- The half of a toy robot's left boot next to the other foot. The leg is assembled lying in it.
- Datum: floor under the knee, boot's middle plane; x toward the other foot, y back, z up, in mm.
- The plane between the feet is at x = 29.5; keep within 29.
- Outer half at x = 0: 4.3 screw bosses, standing in 1 mm, at (y, z) = (-43, 8.4), (-17, 52.4), (18.2, 39) and (0, 64.5).
- Knee at (0, 64.5): the thigh's tongue, 30 across and to x = 9, turns about it with a 7.8 hole. Two 2 mm steel pins, 28 long and centred on x = 0, stand fast at y = -7.5 and 8.5.
- The gearcase hangs by 2.55 holes at (-9.2, 10) and (25, 25.6), in lugs reaching 1.5 either side of x = 0. Its box, to x = 12.8 and from y = -6.2 to 33.8, comes down through the sole to z = 1.
- Tyre 22.7 across at (23.5, 11), to x = 17.2; roller 12 across and 16 wide, on a pin 2 x 40, at (-26, 6).
- Loads: 55 N down at the knee, 30 N back on the toe. Need: 100,000 yearly.

Since the leg is built up in this half, it gets everything that must stand by itself while the other side is open. The two knee pins are pressed 4.4 mm deep into bores 0.03 mm under size. Two moulded pegs reach 5 mm past the middle plane, carry the gearcase and enter the outer half.

The knee's boss, 7.5 mm at its tip, is the thigh's journal and also holds a screw's well. All four screws go in from this side, where the other foot hides their heads.

The piece is ABS with 1.6 mm walls. Long halves shrink unequally, so only the knee has a round socket. The other three are slots that point at it, 0.4 mm longer than wide: they hold the seam in line and let the length differ.

The foot ends at x = 26, which leaves 3.5 mm to the plane between the feet. A raised round boss, out to x = 21.5, finishes the knee without a separate cap.

The model, in CadQuery:

```python
"""Boot left inner. It is drawn toward +x, as in the brief, and mirrored at the end: the finished half lies at -x."""

import math
import cadquery as cq

KNEE_Z = 64.5
HIP_Z = 93
WALL = 1.6
DRAFT = 1
CORE_DRAFT = 0.6
SHUT_OFF = 3  # the lean of a window's edges, along which the halves of a mould shut
COVE, ROOT = WALL / 2, 0.3  # radii where walls meet inside, and at the foot of a rib or pin
PLAY = 0.2  # running fits
GAP = 0.15  # between pieces that lie still
LIGHT_GRIP = 0.03  # press fit of steel pins; the crests of their fine knurl add 0.05, but pins are drawn smooth
LEAD_IN = 0.3  # at the mouth of a bore
GROOVE = 0.5  # the instep is set in this much more than WELT, and so lies below the toe cap's surface
SKIRT = 1.6  # a skin runs this far past its seam before it is trimmed
TONGUE_R = 15
TONGUE_W = 9
FOOT_RIM = [(0, -49.5), (10, -47.8), (18.5, -41.5), (24, -31), (26, -17), (26, 0), (25.6, 16), (24, 28), (19, 37), (10, 40.6), (0, 41.3)]
SOLE_Z, WELT_Z, WELT = 2, 13.6, 1.3
INSTEP = dict(pole=(0, -2), crown=37, full=(2.3, 2.5, 2.35))
TOE_CAP = [(-55, 10), (-55, 24.8), (-29, 23.3), (-15, 18), (23, 16), (31, 25), (45, 26), (45, 10)]
SHIN_W, SHIN_TOP, SHIN_FRONT = 18, 58.5, -21.5
SHIN_BACK = [(29, 12), (25, 33), (18.5, 49), (16.5, SHIN_TOP)]
EAR_R = 11
SHIN_PLATE = [(9.3, 30), (9.3, 52), (12.6, 52), (12.6, 57.8)]
ANKLE_Z, ANKLE_R, ANKLE_W = 34, 11, 23
KNEE_W, KNEE_FACE_R = 21.5, 8.3
CLEAR = 2.4
BOSS = 4.3
WELL = 4.8
WELL_BOSS = 7.4
FLOOR = 1.5  # under a screw's head
SPIGOT = 1  # a limb's bosses enter the wells of its other half
TOE_SCREW, SHIN_SCREW, CALF_SCREW = (-43, 8.4), (-17, 52.4), (18.2, 39)
BOOT_SCREWS = [TOE_SCREW, SHIN_SCREW, CALF_SCREW, (0, KNEE_Z)]
SHRINK_ROOM = 0.4  # a boot's halves are located at the knee; their other fits are slots that point there, this much longer than wide
MODULE = 0.5
PINION, WHEEL = 8, 32  # teeth of all three stages, 64 : 1
CENTRES = MODULE * (PINION + WHEEL) / 2 - PLAY / 2  # the teeth push the gears apart by the play of their bores
SHAFT = 2
TYRE_D = 22
TYRE_W = 4
TYRE_X = 13.2
TYRE_STRETCH = 0.8
TYRE_ROOM = 0.6  # between boot and stretched tyre, for the play of axle and gearcase
CROWN_AT = (4.2, 12.5)
CLUSTER_SLANT = 8
CLUSTER_AT = (CROWN_AT[0] + CENTRES * math.cos(math.radians(CLUSTER_SLANT)), CROWN_AT[1] + CENTRES * math.sin(math.radians(CLUSTER_SLANT)))
AXLE_SLANT = math.degrees(math.asin((TYRE_D / 2 - CLUSTER_AT[1]) / CENTRES))
AXLE_AT = (CLUSTER_AT[0] + CENTRES * math.cos(math.radians(AXLE_SLANT)), TYRE_D / 2)
MOTOR_Z = 25
CASE_WALL, CASE_W = 1.2, 12.8
CASE_BOX = [(-6.2, 2), (15, 1), (33.8, 1), (33.8, 19), (23, MOTOR_Z - 1.3), (-6.2, MOTOR_Z - 0.6)]
CASE_PEGS = [(-9.2, 10), (25, 25.6)]
PEG = 2.4
ROLLER_D, ROLLER_W, ROLLER_Y, ROLLER_PIN = 12, 16, -26, 40
LINK_YS = (-7.5, 8.5)  # a link before and one behind each thigh's axes keep the torso upright
LINK_SLEEVE = 4.6
KNEE_PIN_L = 28
FAR = 120


def rise(angle):
    return math.tan(math.radians(angle))


def spot(axis, u, v, h):
    """The point h along the axis; u and v are the two other coordinates, in the order x, y, z."""
    return cq.Vector(*{"x": (h, u, v), "y": (u, h, v), "z": (u, v, h)}[axis])


def both_sides(half):
    """A closed outline from its half at +u."""
    return [*half, *((-u, v) for u, v in half[-2:0:-1])]


def inset(points, by):
    """A polygon with every side moved inward."""
    turn = math.copysign(1, sum(a[0] * b[1] - a[1] * b[0] for a, b in zip(points, points[1:] + points[:1])))
    moved = []
    for before, here, after in zip(points[-1:] + points[:-1], points, points[1:] + points[:1]):
        a = cq.Vector(here[0] - before[0], here[1] - before[1], 0).normalized()
        b = cq.Vector(after[0] - here[0], after[1] - here[1], 0).normalized()
        step = (a + b) * (turn * by / (1 + a.dot(b)))
        moved.append((here[0] - step.y, here[1] + step.x))
    return moved


def evenly(rim, by=0.0, count=40):
    """Points at even steps on the smooth curve through a rim, moved inward."""
    curve = cq.Edge.makeSpline([cq.Vector(u, v, 0) for u, v in rim], periodic=True)
    return inset([curve.positionAt(k / count).toTuple()[:2] for k in range(count)], by)


def ring(points):
    edge = cq.Edge.makeSpline(points, periodic=True, parameters=list(range(len(points) + 1)))
    return cq.Wire.assembleEdges([edge])


def group(parts):
    """Several bodies on one stack, to be added or cut together."""
    return cq.Workplane().newObject([part.val() for part in parts])


def dome(rim, seam, pole, crown, full, wall=0.0, count=40):
    """Half a sculpted body, lofted upward from its rim on the seam to its crown over the pole.
    full: how square it is sideways, upward and downward (2 is an ellipse).
    With wall: the room inside. Every section lies within the one before, so it has draft all over."""
    points = evenly(rim, wall, count)
    crown -= wall
    depth, mean = crown - seam, sum(full) / 3
    levels = [-(SKIRT + 0.3 * wall) / depth, *(1 - (1 - t) ** mean for t in (0.04, 0.1, 0.17, 0.25, 0.34, 0.44, 0.55, 0.66, 0.77, 0.87, 0.95))]
    sections = []
    for g in levels:
        section = []
        for u, v in points:
            du, dv = u - pole[0], v - pole[1]
            reach = math.hypot(du, dv)
            n = full[0] + ((full[1] if dv > 0 else full[2]) - full[0]) * (dv / reach) ** 2
            size = (1 - max(g, 0) ** n) ** (1 / n) * (1 - g * depth * rise(2 * DRAFT) / reach)
            section.append(cq.Vector(pole[0] + du * size, pole[1] + dv * size, seam * (1 - g) + crown * g))
        sections.append(ring(section))
    return cq.Workplane(obj=cq.Solid.makeLoft(sections))


def prism(axis, points, start, end, draft=0.0):
    """A polygon drawn out along the axis; it narrows from start to end by the draft."""
    ends = [(points, start), (inset(points, abs(end - start) * rise(draft)), end)]
    wires = [cq.Wire.makePolygon([spot(axis, u, v, h) for u, v in outline], close=True) for outline, h in ends]
    return cq.Workplane(obj=cq.Solid.makeLoft(wires, True))


def slab(axis, us, vs, start, end, draft=0.0):
    return prism(axis, [(us[0], vs[0]), (us[1], vs[0]), (us[1], vs[1]), (us[0], vs[1])], start, end, draft)


def turned(at, profile):
    """A round body about a line along x; profile: (radius, place) from one end to the other."""
    plane = cq.Plane(origin=(0, *at), xDir=(0, 0.6, 0.8), normal=(0, 0.8, -0.6))
    return (
        cq.Workplane(plane)
        .polyline([(0, profile[0][1]), *profile, (0, profile[-1][1])])
        .close()
        .revolve(360, (0, 0), (0, 1))
    )


def post(at, d, tip, root, draft=CORE_DRAFT):
    """A boss, peg or core pin: d across at its tip, and wider toward its root."""
    return turned(at, [(d / 2, tip), (d / 2 + abs(root - tip) * rise(draft), root)])


def peg(at, d, tip, root):
    """A post with a lead-in at its tip."""
    lead = tip + math.copysign(0.4, root - tip)
    return turned(at, [(d / 2 - 0.35, tip), (d / 2 + 0.4 * rise(CORE_DRAFT), lead), (d / 2 + abs(root - tip) * rise(CORE_DRAFT), root)])


def bore(at, d, mouth, floor):
    """A hole for a steel pin, with its lead-in."""
    way = math.copysign(1, floor - mouth)
    return turned(at, [(d / 2 + LEAD_IN + 0.05, mouth - way * 0.05), (d / 2, mouth + way * LEAD_IN), (d / 2, floor)])


def well(at, meet, out, socket=2.0):
    """The well for a screw's head, its hole, and the socket for the boss of the other half."""
    way = math.copysign(1, out - meet)
    seat = meet + way * FLOOR
    mouth = [(BOSS / 2 + 0.15, meet - way * socket), (BOSS / 2 + 0.08, meet), (CLEAR / 2, meet)] if socket else [(CLEAR / 2, meet - way)]
    return turned(at, [*mouth, (CLEAR / 2, seat), (WELL / 2, seat), (WELL / 2 + abs(out - seat) * rise(CORE_DRAFT), out)])


def foot_rim(first):
    """The sole's outline, begun at a point on the side that is trimmed off."""
    points = both_sides(FOOT_RIM)
    return points[-first:] + points[:-first]


def shin_body(wall):
    """The shin with its ear for the knee."""
    corners = inset([(SHIN_FRONT - 2, SHIN_BACK[0][1]), *SHIN_BACK, (SHIN_FRONT - 2, SHIN_TOP)], wall)
    top, ear = corners[-1][1], EAR_R + 0.3 - wall
    reach = math.sqrt(ear**2 - (KNEE_Z - top) ** 2)
    outline = (
        cq.Workplane("YZ", origin=(-SKIRT, 0, 0))
        .polyline([*corners[:-1], (reach, top)])
        .threePointArc((0, KNEE_Z + ear), (-reach, top))
        .lineTo(*corners[-1])
        .close()
        .val()
    )
    length = SHIN_W + SKIRT - wall
    end = outline.offset2D(-length * rise(DRAFT), "intersection")[0].translate(cq.Vector(length, 0, 0))
    body = cq.Workplane(obj=cq.Solid.makeLoft([outline, end], True))
    if wall == WALL:
        body = body.faces(">X").edges().fillet(COVE)
    plan = (
        cq.Workplane("XY", origin=(0, 0, SOLE_Z))
        .polyline(inset([(-4, SHIN_FRONT - 0.3), (SHIN_W + 0.2, SHIN_FRONT + 1.6), (SHIN_W + 0.2, 40), (-4, 40)], wall))
        .close()
        .extrude(HIP_Z)
        .edges("|Z").edges(">X").edges("<Y")
        .fillet(4.5 - wall)
    )
    return body.intersect(plan)


def boot_body(wall=0.0):
    """Half a boot toward +x: welt, instep, toe cap and shin."""
    rows = [(SOLE_Z - 1, wall), (WELT_Z - 1 - wall, wall), (WELT_Z + 0.6 - wall / 2, wall + WELT + 1.2)]
    welt = cq.Solid.makeLoft([ring([cq.Vector(x, y, z) for x, y in evenly(foot_rim(3), by, 40)]) for z, by in rows], True)
    instep = dict(seam=WELT_Z - 1.5, count=36, **INSTEP)
    body = dome(rim=foot_rim(5), wall=wall + WELT + GROOVE, **instep)
    if not wall:
        body = body.union(dome(rim=foot_rim(7), wall=WELT - 0.2, **instep).intersect(prism("x", TOE_CAP, -3, 30, DRAFT)))
    body = body.union(welt).union(shin_body(wall))
    body = body.cut(prism("y", [(-30, -5), (30, -5), (30, SOLE_Z + wall + 30 * rise(DRAFT)), (-30, SOLE_Z + wall - 30 * rise(DRAFT))], -60, 60))
    if wall == WALL:
        body = body.faces("<Z").edges().fillet(COVE)
    if not wall:
        body = body.union(shin_plate())
    return body.union(turned((0, ANKLE_Z), [(ANKLE_R - wall, SHIN_W - 3), (ANKLE_R - wall - 0.4, ANKLE_W - 2.4 - wall / 2), (ANKLE_R - wall - 2.6, ANKLE_W - wall)]))


def shin_plate():
    plate = prism("y", [(-SKIRT, SHIN_PLATE[0][1]), *SHIN_PLATE, (-SKIRT, SHIN_PLATE[-1][1] + 0.2)], SHIN_FRONT + 2, SHIN_FRONT - 3)
    return plate.cut(prism("z", [(-4, SHIN_FRONT - 1.5), (20, SHIN_FRONT + 0.3), (20, -30), (-4, -30)], 20, 70))


def wheel_well():
    """Follows the tyre as it sits stretched on its rim."""
    room = post(AXLE_AT, TYRE_D + TYRE_STRETCH + 2 * TYRE_ROOM, TYRE_X + TYRE_W + TYRE_ROOM, -2, DRAFT)
    return room.faces(">X").edges().fillet(COVE + TYRE_ROOM)


def boot_openings():
    """For the tongue of the thigh, the gearcase, the wheels and the roller."""
    front, back = CASE_BOX[0][0] - GAP, CASE_BOX[2][0] + GAP
    return [
        post((0, KNEE_Z), 2 * TONGUE_R + 0.7, TONGUE_W + 0.4, -3, SHUT_OFF),
        slab("x", (front, back), (-2, 4.7), CASE_W + 0.3, -3, -SHUT_OFF),
        slab("x", (AXLE_AT[0] - 9.3, AXLE_AT[0] + 9.3), (-1.5, 4.2), TYRE_X + TYRE_W + 0.7, -2.5, -SHUT_OFF),
        wheel_well(),
        slab("x", (ROLLER_Y - 6.8, ROLLER_Y + 6.8), (-2, 4), ROLLER_W / 2 + 0.3, -3, -SHUT_OFF),
    ]


def knee_slot(at, wide, tip, root, draft=CORE_DRAFT):
    """An oblong hole or boss that points at the knee: it holds the halves in line, and lets them shrink unequally."""
    angle = math.degrees(math.atan2(KNEE_Z - at[1], -at[0]))
    wide_root = wide + 2 * abs(root - tip) * rise(draft)
    return (
        cq.Workplane("YZ", origin=(tip, *at))
        .slot2D(wide + SHRINK_ROOM, wide, angle)
        .workplane(offset=root - tip)
        .slot2D(wide_root + SHRINK_ROOM, wide_root, angle)
        .loft(ruled=True)
    )


def boot_half():
    knee, roller, out = (0, KNEE_Z), (ROLLER_Y, ROLLER_D / 2), FOOT_RIM[5][0] + 2
    links, ear = [(y, KNEE_Z) for y in LINK_YS], TONGUE_W + 0.6
    lug = CASE_WALL + 0.3 + GAP
    skin = boot_body().union(turned(knee, [(EAR_R - 0.3, SHIN_W - 0.5), (KNEE_FACE_R, KNEE_W)]))
    room = (
        boot_body(WALL)
        .union(turned(knee, [(EAR_R - 2, SHIN_W - 2), (KNEE_FACE_R - 0.9, KNEE_W - WALL)]))
        .union(group(boot_openings()))
    )

    pads = [*(post(at, LINK_SLEEVE, ear, out) for at in links), post(roller, 5, ROLLER_W / 2 + 0.4, out)]
    pads += [post(at, BOSS, lug, out) for at in CASE_PEGS]
    pads.append(slab("x", (ROLLER_Y - 1.7, ROLLER_Y + 1.7), (1, ROLLER_D / 2), out, ROLLER_W / 2 + 0.6, CORE_DRAFT))
    pads.append(slab("x", LINK_YS, (KNEE_Z - 1, KNEE_Z + 1), out, ear + 0.2, CORE_DRAFT))
    pads += [slab("x", (y - 1, y + 1), sorted((z, to)), out, lug + 0.3, CORE_DRAFT) for (y, z), to in zip(CASE_PEGS, (1, ANKLE_Z))]
    pads += [post(at, WELL_BOSS, -3, out) for at in BOOT_SCREWS]
    pads += [slab("x", (y - 1.5, y + 1.5), zs, out, -3, CORE_DRAFT) for y, zs in ((TOE_SCREW[0], (1, TOE_SCREW[1])), (SHIN_SCREW[0], (SHIN_SCREW[1], SHIN_TOP + 1)))]

    holes = [bore(at, SHAFT - LIGHT_GRIP, ear, KNEE_PIN_L / 2) for at in links]
    holes.append(post(roller, SHAFT + PLAY / 2, ROLLER_PIN / 2 + 0.3, ROLLER_W / 2))
    holes += [well(at, SPIGOT, out, 2 if at == knee else 0) for at in BOOT_SCREWS]
    sockets = []
    for at in BOOT_SCREWS:
        if at != knee:
            sockets.append(knee_slot(at, BOSS + GAP, SPIGOT, -1, 2 * DRAFT).union(knee_slot(at, CLEAR + 0.02, 0, SPIGOT + FLOOR + 1, 0)))
    marks = [
        turned((0, ANKLE_Z), [(6.2, ANKLE_W + 1), (5.8, ANKLE_W - 0.4)]).cut(turned((0, ANKLE_Z), [(4.8, ANKLE_W + 2), (5.3, ANKLE_W - 1)])),
        turned(knee, [(5.6, KNEE_W + 1), (5.2, KNEE_W - 0.4)]),
    ]

    # A moulded half: its skin less the room inside and all that lies past the seam. Pads end at the seam.
    past_seam = cq.Workplane().box(FAR, 2 * FAR, 2 * FAR).translate((-FAR / 2, 0, 0))
    hollow = room.cut(group(pads)).union(past_seam)
    half = skin.cut(hollow).cut(group(sockets)).cut(group(holes)).cut(group(marks))
    half = half.union(group([peg(at, PEG - 0.12, -5, lug + 1) for at in CASE_PEGS]))

    # Where the rib under the gearcase's front peg stands on the sole.
    y, floor = CASE_PEGS[0][0], SOLE_Z + WALL
    rib_feet = cq.selectors.BoxSelector((-FAR, y - WALL, floor), (FAR, y + WALL, floor + 2 * ROOT))
    half = half.edges(rib_feet).sort(lambda e: e.Length())[-2:].fillet(ROOT)

    knee_face = cq.selectors.BoxSelector(
        (KNEE_W - WALL - 0.05, -FAR, KNEE_Z - KNEE_FACE_R), (KNEE_W - WALL + 0.05, FAR, KNEE_Z + KNEE_FACE_R)
    )
    return half.edges(knee_face).fillet(ROOT)


result = boot_half().mirror("YZ")
```
